At the end of a press's stroke, this loose piece passes the push of the ram's collar to a rubber ring. Taking the rubber's rear face as datum and measuring rearward: the rubber is 65 mm outside and 53.4 inside, in a 68 mm bore; the ram is 40 mm, its collar 43 mm, and the collar must be stopped at 4. A fixed ring face, 44 to 60 mm in diameter, lies at 12.4, and the piece must not wander back with the ram. The drive may lean on it with 4.5 kN, and for a moment with its peak of 13.5 kN. The ram also displaces 250 cm3 of air a stroke, at 300 mm/s, which must pass from around the ram to a breather, whose 9 mm hole in the bore's wall is centred at 4.5. Four hundred a year are wanted.

The collar is smaller than the hole in the rubber, so without a bridge it would miss the rubber altogether. A disc 4 mm thick spans from a 40.6 mm bore to 67.85 mm. The collar lands on a narrow ring, 41 to 42.4 mm after chamfers, or 92 mm2. At 4.5 kN that is 49 MPa and at the peak of 13.5 kN 147 MPa, with bending across the disc besides, so it is 42CrMo4.

A skirt, 50 mm outside and 44 inside, reaches 8 mm back round the collar and ends 0.4 mm from the fixed ring. That keeps the disc in place without a fastener.

The skirt would also shut the air in, so it has six holes of 4.5 mm. Together they open 95 mm2, and at full speed the air passes them at about 4 m/s. Outside the skirt the bore leaves a chamber that leads to the breather. The disc covers 4 mm of the breather's 9 mm hole; the 36 mm2 left open pass the air at about 10 m/s. Disc and skirt are turned in one piece from tube, and the holes are drilled in a jig.

The part in FreeCAD (millimetres):

```python
"""Stop washer.

z points forward, from the disc's rear face, where the collar lands; the rubber's rear face is at z = 4.
"""

import FreeCAD as App
import Part
from FreeCAD import Vector

EDGE = 0.5  # usual chamfer and lead-in
STOP_D, STOP_BORE, STOP_T = 67.85, 40.6, 4  # steel washer that spreads the collar's force on the buffer
SKIRT_D, SKIRT_BORE, SKIRT_L = 50, 44, 8  # keeps the washer in its place, with an air chamber behind it
SKIRT_HOLES, SKIRT_HOLE_D = range(0, 360, 60), 4.5  # the ram's 250 cm3 a stroke pass here to the breather
STOP_OUTSIDE = [(SKIRT_D, -SKIRT_L, 0), (STOP_D, 0, STOP_T, 0.3)]
STOP_INSIDE = [(SKIRT_BORE, -SKIRT_L, 0), (STOP_BORE, 0, STOP_T, 0.2)]


def contour(steps, inside=False):
    """The (diameter, z) corners of a stepped shaft or bore, with a chamfer on each corner that stands out."""
    way, points = 1 if inside else -1, []
    for k, (d, start, end, *given) in enumerate(steps):
        rear, front = (given or [EDGE]) * 2
        rear *= k == 0 or way * (steps[k - 1][0] - d) > 0
        front *= k == len(steps) - 1 or way * (steps[k + 1][0] - d) > 0
        points += [(d + 2 * way * rear, start), (d, start + rear)] if rear else [(d, start)]
        points += [(d, end - front), (d + 2 * way * front, end)] if front else [(d, end)]
    return points


def half(points):
    """Half of a round shape's section, on the XZ plane, from its (diameter, z) corners."""
    corners = [Vector(d / 2, 0, z) for d, z in points]
    return Part.Face(Part.makePolygon(corners + corners[:1]))


def radial(shape, angles):
    return [shape.rotated(Vector(0, 0, 0), Vector(0, 0, 1), a) for a in angles]


section = half(contour(STOP_INSIDE, inside=True) + contour(STOP_OUTSIDE)[::-1])
washer = section.revolve(Vector(0, 0, 0), Vector(0, 0, 1), 360)
hole = Part.makeCylinder(SKIRT_HOLE_D / 2, SKIRT_D / 2, Vector(SKIRT_D / 4, 0, -SKIRT_L / 2), Vector(1, 0, 0))
washer = washer.cut(radial(hole, SKIRT_HOLES))

result = washer
Part.show(result)
```
